This spring keeps a pawl pressed against the ratchet of a 3-tonne hand chain hoist, whichever way the body leans, and lets it swing about 9 degrees over each tooth, some 33,000 times in one full lift. Seen from the pawl's side, with the pivot as origin and the pawl's tip at x -8.5, y -24 mm, the spring surrounds a 12 mm pin, anchors in a 1.4 mm hole at x 14, y -7 through a 5 mm plate, and pushes on the pawl's flat back, which lies at x 6.5 from y -6.2 to -17, beyond the pawl's round eye of 9 mm radius; the pawl occupies 13.5 to 18.5 mm above the plate. Yearly need is 6,000, for use in dust and damp under a cover.

With 33,000 swings in a lift, fatigue decides the spring, so it is made soft. It is a torsion coil of 1 mm spring steel wire, 14 mm in mean diameter, with 5.75 turns. Its rate is 206,000 x 1 / (64 x 14 x 5.75) = 40 N mm per radian, or 0.7 per degree. A 9 degree swing adds only 6.3 N mm, about 64 MPa in the wire.

The coil clears the 12 mm pin by 0.5 mm all round. It is wound left-handed, so a lifting pawl opens it slightly and doesn't tighten it on the pin. A pitch of 1.4 mm leaves 0.4 mm between turns, which keeps them from rubbing.

Both legs are 12 mm long and end in toes bent parallel to the pin. One toe fills the depth of the plate's hole. The other stands behind the pawl and covers 4.5 mm of its thickness, so it can't slip off the edge. The wire is coiled and bent in one piece, with no separate anchor. This is its fitted shape; the preload is still to be set.

The model, in CadQuery:

```python
"""Pawl spring. The origin is on the pawl's pivot, 1.5 mm above the plate, level with the middle of the wire where the coil starts."""

import cadquery as cq

PAWL_WIRE, PAWL_COIL, PAWL_LEG = 1, 7, 12


def leg_way(coil, end):
    """A torsion spring's legs leave its coil at right angles to the axis."""
    way = coil.tangentAt(end) * (1 if end else -1)
    return cq.Vector(way.x, way.y, 0).normalized()


PAWL_TURNS, PAWL_COIL_PITCH, PAWL_TOES = 5.75, 1.4, (4.5, 6.5)


def leg_points(coil, end, way, toe):
    """Root, bend, knee and tip of one leg, from the coil outward."""
    along, up = leg_way(coil, end), cq.Vector(0, 0, way)
    root = coil.endPoint() if end else coil.startPoint()
    bend = root + along * PAWL_LEG
    knee = bend + (along + up) * 2
    return root, bend, knee, knee + up * toe


def pawl_spring_path():
    """One toe stands in the plate, the other behind the pawl."""
    helix = cq.Wire.makeHelix(PAWL_COIL_PITCH, PAWL_TURNS * PAWL_COIL_PITCH, PAWL_COIL, lefthand=True)
    coil = helix.moved(cq.Location((0, 0, 0), (0, 0, 1), -90)).Edges()[0]
    root0, bend0, knee0, tip0 = leg_points(coil, 0, -1, PAWL_TOES[0])
    root1, bend1, knee1, tip1 = leg_points(coil, 1, 1, PAWL_TOES[1])
    return cq.Wire.assembleEdges(
        [
            cq.Edge.makeLine(tip0, knee0),
            cq.Edge.makeTangentArc(knee0, knee0 - tip0, bend0),
            cq.Edge.makeLine(bend0, root0),
            coil,
            cq.Edge.makeLine(root1, bend1),
            cq.Edge.makeTangentArc(bend1, bend1 - root1, knee1),
            cq.Edge.makeLine(knee1, tip1),
        ]
    ), tip0


path, start = pawl_spring_path()
d = PAWL_WIRE

result = (
    cq.Workplane("XY", origin=start.toTuple())
    .circle(d / 2)
    .sweep(path, isFrenet=False, transition="transformed")
)
```
